Hair creeps up the shaft of a side brush and into its gearbox. We want a seal there for a robot vacuum cleaner, 200,000 a year.

The plastic shaft is 6.0 mm in diameter and turns at 150 rpm. The seal lies between the gearcase's nose, 10 across, and the top of the brush hub, 10.2 across at the middle. The faces are 1.2 apart. Outside them there is free room to a diameter of 20. The drive gives only 0.02 N m, so drag must stay small. The seal sits in dry dust, and should go on by hand from below before the brush is fitted.

The seal must touch the shaft, where hair winds in, but must not brake the brush by being squeezed between the faces. A flat felt ring does both. Its bore of 5.8 is 0.2 smaller than the shaft, so it hugs it lightly and yields as it is pushed on.

At 1.0 thick it keeps 0.2 of end play in the 1.2 gap. It may turn with the shaft or stand still. The outside diameter of 12.4 reaches more than 1 mm past both faces, so hair meets felt before it finds the gap. A plain ring is cut from sheet in one stroke.

The part in FreeCAD (millimetres):

```python
"""Felt washer. Hugs the journal to keep hair out, and has end play under the gearcase."""

import FreeCAD as App
import Part
from FreeCAD import Vector

JOURNAL_D = 6
FELT_T, FELT_BORE = 1, 5.8

washer = Part.makeCylinder((JOURNAL_D + 6.4) / 2, FELT_T)
bore = Part.makeCylinder(FELT_BORE / 2, FELT_T + 2, Vector(0, 0, -1))

result = washer.cut(bore)
Part.show(result)
```
